- Pulls a cooling plate down onto a processor socket and stays on the plate when undone, over an open tank of dielectric liquid at up to 61 °C.
- Datum: top of a loose plastic washer (bore 6.3, outside 9.2 mm), z = 0, on the hole's axis.
- Below the washer the plate has a 6.3 mm hole from z = -0.5 to -2.5, then a 7.8 mm counterbore to z = -8.5.
- An M4 x 0.7 stud comes up from below with 4 mm of thread above a shoulder. Clamped, that shoulder must stop the nut between z = -9.05 and -9.35.
- The nut must lift at least 4 mm to clear the stud.
- A wall stands 5 mm from the axis; with the nut clamped, its top may reach z = 5.
- Driven by a T30 key at 1.4 N m; clamp load 325 N.
- 4,000 are needed yearly.

I turn this from stainless 303 bar, which cuts well and needs no plating that could shed into the liquid. The six-lobe recess is milled afterwards, 2.2 mm deep in a 7.5 mm head.

A 9 mm flange bears on the washer and clears the wall by 0.35 mm at worst, with the shank against the side of its hole. The 6 mm shank runs 9.2 mm down, so its tip lands on the stud's shoulder. The tip's edges have 0.2 mm chamfers, inside and out, to lead in the stud and the ring: a sharp outer edge would meet the ring's wire at its middle and not spread it. They are no larger, to leave a land 0.6 mm wide there.

To keep the nut captive, a groove 1.4 mm from the tip takes a round-wire snap ring of 0.8 mm wire. The ring fits the counterbore and catches the edge of the hole after 4.9 mm of lift.

The groove leaves a 0.6 mm wall outside the thread. Full torque can press the tip with 1.4/(0.2 x 0.004) = 1,750 N, or 200 MPa on that wall. This is close to yield in annealed bar, so the torque needs a test.

The part in CadQuery (millimetres):

```python
"""Captive nut. Flanged M4 sleeve nut with a T30 recess; the flange bears at z = 0."""

from math import atan2, cos, degrees, hypot, radians, sin
import cadquery as cq

HEAD_D, HEAD_H, HEAD_R = 7.5, 2.8, 0.8
FLANGE_D, FLANGE_T = 9, 0.8
SHANK_D, SHANK_L = 6, 9.2
DRIVE_A, DRIVE_B, LOBE_R, LOBES = 5.6, 4.05, 0.56, 6  # ISO 10664 no. 30 (T30)
DRIVE_DEPTH = 2.2
THREAD_D = 4
LEAD_IN = 0.2  # small, to leave a land that bottoms on the stud's shoulder
RING_WIRE = 0.8
RING_GROOVE_R = 0.5
RING_FROM_END = 1.4


def polar(radius, angle):
    return radius * cos(radians(angle)), radius * sin(radians(angle))


def drive_outline(plane):
    """The six-lobe outline as arcs, anticlockwise, on the given workplane."""
    half = 180 / LOBES
    lobe, root = DRIVE_A / 2 - LOBE_R, DRIVE_B / 2
    along = lobe * cos(radians(half))
    flute_r = (lobe**2 + root**2 - 2 * root * along - LOBE_R**2) / (2 * (LOBE_R + along - root))
    flute_x, flute_y = polar(root + flute_r, half)
    meet_x, meet_y = polar(LOBE_R, degrees(atan2(flute_y, flute_x - lobe)))
    meet_x += lobe
    meet_r, meet_angle = hypot(meet_x, meet_y), degrees(atan2(meet_y, meet_x))

    outline = plane.moveTo(*polar(meet_r, -meet_angle))
    for k in range(LOBES):
        turn = 2 * half * k
        outline = (
            outline
            .threePointArc(polar(DRIVE_A / 2, turn), polar(meet_r, turn + meet_angle))
            .threePointArc(polar(root, turn + half), polar(meet_r, turn + 2 * half - meet_angle))
        )
    return outline.close()


nut = (
    cq.Workplane("XZ")
    .polyline([
        (THREAD_D / 2, -SHANK_L), (SHANK_D / 2, -SHANK_L), (SHANK_D / 2, 0), (FLANGE_D / 2, 0),
        (FLANGE_D / 2, FLANGE_T), (HEAD_D / 2, FLANGE_T), (HEAD_D / 2, HEAD_H), (THREAD_D / 2, HEAD_H),
    ])
    .close()
    .revolve(360, (0, 0, 0), (0, 1, 0))
    .faces(">Z").edges(cq.selectors.RadiusNthSelector(-1)).fillet(HEAD_R)
    .faces("<Z").edges().chamfer(LEAD_IN)
)

ring_groove = (
    cq.Workplane("XZ")
    .moveTo((SHANK_D - RING_WIRE) / 2 + RING_GROOVE_R, RING_FROM_END - SHANK_L)
    .circle(RING_GROOVE_R)
    .revolve(360, (0, 0, 0), (0, 1, 0))
)

drive = drive_outline(cq.Workplane("XY", origin=(0, 0, HEAD_H))).extrude(-DRIVE_DEPTH)

result = nut.cut(ring_groove).cut(drive)
```
